You have the arm itself: the straight member between a drone's hinge and its motor. All distances are from the hinge axis, which is vertical. The inner socket is 16 mm in bore and has its floor at 7 mm; a horizontal M2.5 screw crosses it at 20.5 mm. The motor's socket, also 16 mm, ends at 276 mm, and a vertical M2.5 screw crosses it at 260.7 mm. The motor's axis is at 302 mm and lifts with 20 N. In flight the arm bears upward on a seat at 51 mm. Three motor leads with 3.5 mm bullet plugs must pass inside. The motor should end up level within a degree, so little angle may be lost here. Keep it light and stiff. Carbon fibre is out, as the saw can't take it. 8,000 a year.

Both sockets fix the outside at 16 mm and the length at 276 − 7 = 269 mm; material and wall are open. Drawn 6061-T6 with a 0.6 mm wall weighs 21 g. Its I is 862 mm⁴, so 20 N at 251 mm from the seat gives 47 MPa against a yield of 240, and bends the tube by 1.8 mm beyond the seat.

The bore is 14.8 mm. The screws cross its middle and leave about 6 mm on either side, enough for the bullet plugs one at a time.

The tube is sawn to length. Its two cross holes, at right angles to each other, are drilled in one jig, because their angle sets the motor's level. They are 2.6 mm for M2.5 screws: 0.05 mm of play at a radius of 8 mm is 0.36 degrees at each end. Black anodising follows.

CAD program (CadQuery, mm):

```python
"""Folding arm tube, along x from its inner end, which lies 7 mm from the hinge axis; z is vertical.

MOTOR_R and PIVOT_R are measured from the drone's centre, the SLEEVE sizes (inner socket) from the hinge axis,
and the MOUNT sizes (motor's socket) from the motor's axis.
"""

import cadquery as cq

TUBE_D, TUBE_WALL = 16, 0.6
CROSS_HOLE = 2.6  # in a tube's ends, for the M2.5 screws of sleeve and mount
MOTOR_R = 345
PIVOT_R = 43
SLEEVE_FLOOR = 7
SLEEVE_SCREW = 20.5
MOUNT_FLOOR = -26
MOUNT_SCREW = -41.3
FOLDING_TUBE_L = MOTOR_R + MOUNT_FLOOR - PIVOT_R - SLEEVE_FLOOR
THROUGH, TIP_HOLE = TUBE_D + 1, MOUNT_FLOOR - MOUNT_SCREW
ROOT_HOLE = (SLEEVE_SCREW - SLEEVE_FLOOR, (0, 1, 0), CROSS_HOLE, THROUGH)
FOLDING_HOLES = [ROOT_HOLE, (FOLDING_TUBE_L - TIP_HOLE, (0, 0, 1), CROSS_HOLE, THROUGH)]
d = TUBE_D
wall = TUBE_WALL
length = FOLDING_TUBE_L
holes = FOLDING_HOLES

part = cq.Workplane("YZ").circle(d / 2).circle(d / 2 - wall).extrude(length)
for x, side, diameter, depth in holes:
    origin = cq.Vector(x, 0, 0) + cq.Vector(side) * (d / 2)
    drill = cq.Workplane(cq.Plane(origin=origin, normal=side)).circle(diameter / 2).extrude(-depth)
    part = part.cut(drill)

result = part
```
